The breaker's trip unit draws its power from the main current, through one small transformer on each pole. I need the iron core: three a breaker, 9,000 a year.

A copper bar of 60 x 15 carries 1600 A at 50 Hz through the middle and is the single primary turn. All distances count outward from a window of 61 x 16 round that bar. The case leaves room from 1.4 to 8.6. The winding lies 1.5 deep on every side of the core, and needs a little play.

Along the bar, core and a plastic winding former together get 11.5 mm. The former fills whatever the core leaves.

The trip unit needs only a little power. What matters more is that the output levels off well below rated current and doesn't run away in a short circuit of 80 kA.

Here the core should saturate, so I make it thin on purpose. It is a closed ring 3.6 wide and 1.4 thick: 5 mm² of iron. Its mean path is about 185 mm, so 1600 A magnetises it with 8.6 kA/m, far past the knee. Around rated current, more adds hardly any flux.

In a short circuit it does. The winding also encloses the former, 0.1 of tape all round and, being 1.5 deep, part of its own wire. Its middle turn spans 5.3 x 13.2 = 70 mm², and 80 kA drives a peak of 0.77 T through that even without iron: 54 µWb on top of the iron's 10, where 1600 A adds only 1. So the mean output rises about 5.8-fold, and its peaks more. The core alone doesn't meet that need. Before it is made, the trip unit's input must get a clamp for each winding that can carry 80 kA divided by the number of turns. The model holds only the core and has no clamp yet.

The ring lies from 3.2 to 6.8 outside the window. With 0.1 of tape and 1.5 of winding on both sides it fills 1.6 to 8.4, which leaves 0.2 to the case. The opening is 67.4 x 22.4 and the outside 74.6 x 29.6, with rounded corners that are kinder to the wire.

Four sheets of 0.35 electrical steel are stamped whole and bonded. A closed stamping has no joint, so no air gap spoils the output at low current. The winding has to be threaded through the ring, which a toroid winder does.

Each turn bends over the stamped edges. Sharp and bare, they can cut the enamel and short turns, and the trip unit then loses power. So I have the ring deburred, and ring and former wrapped together in polyester tape before winding, at most 0.1 thick in all, laps included. Along the bar the tape adds 0.2, for which there is room at the case's open end.

CAD program (build123d, mm):

```python
"""Transformer core. So thin that it saturates early in each half-wave: this transformer only feeds the trip unit.
It is deburred, and taped together with its former before it is wound."""

from math import atan2, cos, degrees, dist, radians, sin, tan
from build123d import *

CT_WINDOW = (61, 16)


def polar(radius, angle, about=(0, 0)):
    return about[0] + radius * cos(radians(angle)), about[1] + radius * sin(radians(angle))


def bearing(p, q):
    return degrees(atan2(q[1] - p[1], q[0] - p[0])) % 360


def rect(u0, u1, v0, v1, r=0):
    """With one radius, or four: anticlockwise from the lower left."""
    return outline([(*p, radius) for p, radius in zip([(u0, v0), (u1, v0), (u1, v1), (u0, v1)], r if isinstance(r, tuple) else [r] * 4)])


def rects(places, wide, high, r=0):
    return [rect(u - wide / 2, u + wide / 2, v - high / 2, v + high / 2, r) for u, v in places]


def contour(points):
    """A closed sketch of lines; a point in a list of its own is the middle of an arc."""
    edges, here, middle = [], points[0], None
    for p in [*points[1:], points[0]]:
        if isinstance(p, list):
            middle = p[0]
        elif dist(here, p) > 1e-6:
            edges.append(Edge.make_three_point_arc(here, middle, p) if middle else Edge.make_line(here, p))
            here, middle = p, None
    return Face(Wire(edges))


def outline(corners):
    """A polygon; a third number rounds that corner."""
    points = []
    for before, corner, after in zip([corners[-1], *corners], corners, [*corners[1:], corners[0]]):
        p, r = tuple(corner[:2]), corner[2] if len(corner) > 2 else 0
        if not r:
            points.append(p)
            continue
        a, b = bearing(p, before), bearing(p, after)
        half = ((b - a + 180) % 360 - 180) / 2
        run, rise = r / tan(radians(abs(half))), r / sin(radians(abs(half))) - r
        points += [polar(run, a, p), [polar(rise, a + half, p)], polar(run, b, p)]
    return contour(points)


def pad(sketch, axis, start, end, draft=0, mode=Mode.ADD):
    """Extrudes sketches along x (drawn in y, z), y (x, z) or z (x, y) from start to end; draft narrows them on the way."""
    plane = {"x": Plane.YZ.offset(start), "y": Plane.XZ.offset(-start), "z": Plane.XY.offset(start)}[axis]
    backward = (end > start) == (axis == "y")
    solids = []
    for face in [f for s in (sketch if isinstance(sketch, list) else [sketch]) for f in s.faces()]:
        face = face if face.normal_at().Z > 0 else -face
        rise = Vector(0, 0, abs(end - start))
        solid = Solid.extrude_taper(face, rise, draft) if draft else Solid.extrude(face, -rise if backward else rise)
        solids.append(plane.location * (solid if (solid.center().Z < 0) == backward else solid.mirror(Plane.XY)))
    add(solids, mode=mode)


def round_by(d):
    """The outline that keeps this distance from the transformers' window."""
    return rects([(0, 0)], CT_WINDOW[0] + 2 * d, CT_WINDOW[1] + 2 * d, d + 0.5)[0]


TOROID, TOROID_COVER, CORE_T = (3.2, 6.8), 1.5, 1.4  # a core's distances from the window; the depth of wire on it; four sheets

with BuildPart() as piece:
    pad(round_by(TOROID[1]) - round_by(TOROID[0]), "y", TOROID_COVER, TOROID_COVER + CORE_T)

result = piece.part
```
